Inside the plug's shroud, an insulating floor must hold five pins upright and close the view to the terminals. Datum: shroud mouth on the axis, z toward the cable.

The shroud bore is 48.4 mm here. Its ledge faces the mouth at z 39.5 and has a 42 mm opening. The standard puts the floor at z 37. Pins: four of 5 mm, one of 7 mm, 72° apart on a 26.5 mm circle; the 7 mm earth pin stands at -y, on the side of the shroud's key. Their 9 mm shoulders stand at z 42, the front face of a terminal carrier. That carrier has a central cup, 6.8 mm across, to z 47; a 2.9 x 9.5 screw comes through it from behind with its point at z 39.5. Two shroud lugs of 4.1 mm radius intrude near x ±21, y 3.

A mating socket comes to z 36, with an 8 mm mouth round each small pin and 10 mm round the earth pin.

400 V between pins; 20,000 plugs a year.

The plate touches live pins, so it is moulded in glass-filled PA6 of V0 grade.

Its disc is 48.1 mm across and 2.5 mm thick. It fills the bore from z 37 to the ledge at 39.5. Behind it, five bosses of 10.2 mm reach back to z 42 and stop the pins' shoulders. The holes are 0.3 mm over the pins at the front.

A central post of 6.55 mm enters the carrier's cup. The screw enters it by about 7 mm, point included, and draws plate and carrier together with the ledge between them, so one screw holds everything. The pilot hole stops 1.5 mm short of the front, and no metal shows there.

Collars 1 mm high round the pins lengthen the surface path between them. At 7.6 and 9.6 mm across they fit the socket's mouths. Two cut-outs clear the shroud's lugs.

The part in FreeCAD (millimetres):

```python
"""Pin plate. The black floor of the plug, with a collar round each pin."""

import FreeCAD as App
import Part
from FreeCAD import Vector
from math import cos, radians, sin, tan

slope = tan(radians(0.6))  # draft of bores, barrels and posts
gate_room = 0.6  # left free in front of a gate's stub
small_pilot = 2.3
pole_r, engage, pin_d, earth_d = 13.25, 37, 5, 7
poles = {net: -90 - 72 * k for k, net in enumerate(["PE", "L1", "L2", "L3", "N"])}
plate_t = 2.5
tail_d = 9
carrier_d = 48
spigot_d = 6.5
spigot_l = 5
plug_screws = [(side * 21, 3) for side in (-1, 1)]  # 3 off the middle, to clear the live terminals
screw_ear_r, pin_collar_h = 4.1, 1
pin_seat = engage + 2 * plate_t


def polar(r, angle):
    return Vector(r * cos(radians(angle)), r * sin(radians(angle)), 0)


def post(d, root, tip, centre=Vector(0, 0, 0)):
    """A drafted post or core pin, d across at its root."""
    length = abs(tip - root)
    return Part.makeCone(d / 2, d / 2 - length * slope, length,
                         centre + Vector(0, 0, root), Vector(0, 0, tip - root))


def screw_ears(r, z):
    """A round-ended tongue from the plug's wall to each of its two screws."""
    ears = []
    for x, y in plug_screws:
        x += x / abs(x)
        a, b = Vector(x - 1, y - r, z), Vector(x + 1, y - r, z)
        c, d = Vector(x + 1, y + r, z), Vector(x - 1, y + r, z)
        wire = Part.Wire([
            Part.LineSegment(a, b).toShape(),
            Part.Arc(b, Vector(x + 1 + r, y, z), c).toShape(),
            Part.LineSegment(c, d).toShape(),
            Part.Arc(d, Vector(x - 1 - r, y, z), a).toShape(),
        ])
        ears.append(Part.Face(wire))
    return ears


back = engage + plate_t
plate = post(carrier_d + 0.1, back, engage)
bosses = [post(spigot_d + 0.05, back, pin_seat + spigot_l - 0.2)]
cuts = [post(small_pilot + 0.1, pin_seat + spigot_l, engage + 1.5)]
for net, angle in poles.items():
    d = earth_d if net == "PE" else pin_d
    pin = polar(pole_r, angle)
    bosses += [post(tail_d + 1.2, back, pin_seat, pin), post(d + 2.6, engage, engage - pin_collar_h, pin)]
    cuts.append(post(d + 0.3, engage - pin_collar_h, pin_seat, pin))
cuts += [ear.extrude(Vector(0, 0, plate_t)) for ear in screw_ears(screw_ear_r + 0.15, engage)]
cuts.append(Part.makeBox(12, 2 * gate_room, plate_t, Vector(-6, carrier_d / 2 - gate_room, engage)))

result = plate.multiFuse(bosses).removeSplitter().cut(cuts).removeSplitter()
Part.show(result)
```
